- Job: join two upright supports of a rotary unit to a moving table, so that the unit comes off and goes back square.
- Datum: centre of the table's top; x right, y rearward.
- Table, below: 220 × 130 mm, M6 threads at x ±40, y −45 and 5; dowel places of 4 mm at x ±52, y −20.
- Supports, above: soles 10 mm wide at x ±67, from y −56 to 20, with M5 threads at y −46 and 8 and 4 mm dowel places at y −36 and −2.
- The supports are fitted first; the whole unit is then fastened from above.
- Worst load: 650 N along y, 117 mm above the table, when the table runs into its end buffer.
- Dry workshop, some glue drips.
- 200 a year.

Two sets of screws work from opposite sides here. The supports are pulled down by M5 screws from below, and the base is bolted to the table by M6 screws from above. Both kinds of head must be sunk, the lower ones so that the base lies flat. At 12 mm thick, 5.6 mm remains under each M6 head and 6.6 mm under each M5.

The plate is 160 × 80 mm, milled from 6061 and anodised. It covers both soles and keeps the M6 heads between them, within reach of a key.

The buffer load tips the unit with 650 × 0.117 = 76 N m. The far pair of M6 screws is 65 mm from the edge it tips over, so each takes about 585 N, far below its preload.

Six reamed 4 mm holes take pressed dowels: two down into the table and two up into each support. They keep the unit's angle when it is refitted; the screws only clamp.

CAD program (CadQuery, mm):

```python
"""R base."""

import cadquery as cq


def both(a):
    return -a, a


def grid(us, vs):
    return [(u, v) for u in us for v in vs]


CLEAR = {3: 3.4, 4: 4.5, 5: 5.5, 6: 6.6, 8: 9}  # ISO 273 medium
SINK = {3: (6.5, 3.4), 4: (8, 4.4), 5: (10, 5.4), 6: (11, 6.4), 8: (15, 8.4)}  # DIN 974 counterbores
LEAD_IN = 0.5
DOWEL = 4
R_BASE_Y, R_BASE_HALF, R_BASE_T, R_BASE_BOLTS = (-60, 20), 80, 12, grid(both(40), (-45, 5))
SUPPORT_X = 67
SUPPORT_FEET = (-46, 8)
R_BASE_DOWELS = grid(both(52), [-20])
SUPPORT_DOWELS = (-36, -2)

top = cq.Workplane("XY", origin=(0, 0, R_BASE_T))
underside = cq.Workplane("YX")  # faces down; its points are (y, x)

result = (
    cq.Workplane("XY", origin=(0, R_BASE_Y[0], 0))
    .box(2 * R_BASE_HALF, R_BASE_Y[1] - R_BASE_Y[0], R_BASE_T, centered=(True, False, False))
    .edges("|Z")
    .fillet(2)
    .copyWorkplane(top)
    .pushPoints(R_BASE_BOLTS)
    .cboreHole(CLEAR[6], *SINK[6])
    .copyWorkplane(underside)
    .pushPoints(grid(SUPPORT_FEET, both(SUPPORT_X)))
    .cboreHole(CLEAR[5], *SINK[5])
    # Reamed holes with a lead-in
    .copyWorkplane(top)
    .pushPoints(R_BASE_DOWELS + grid(both(SUPPORT_X), SUPPORT_DOWELS))
    .cskHole(DOWEL, DOWEL + 2 * LEAD_IN, 90)
)
```
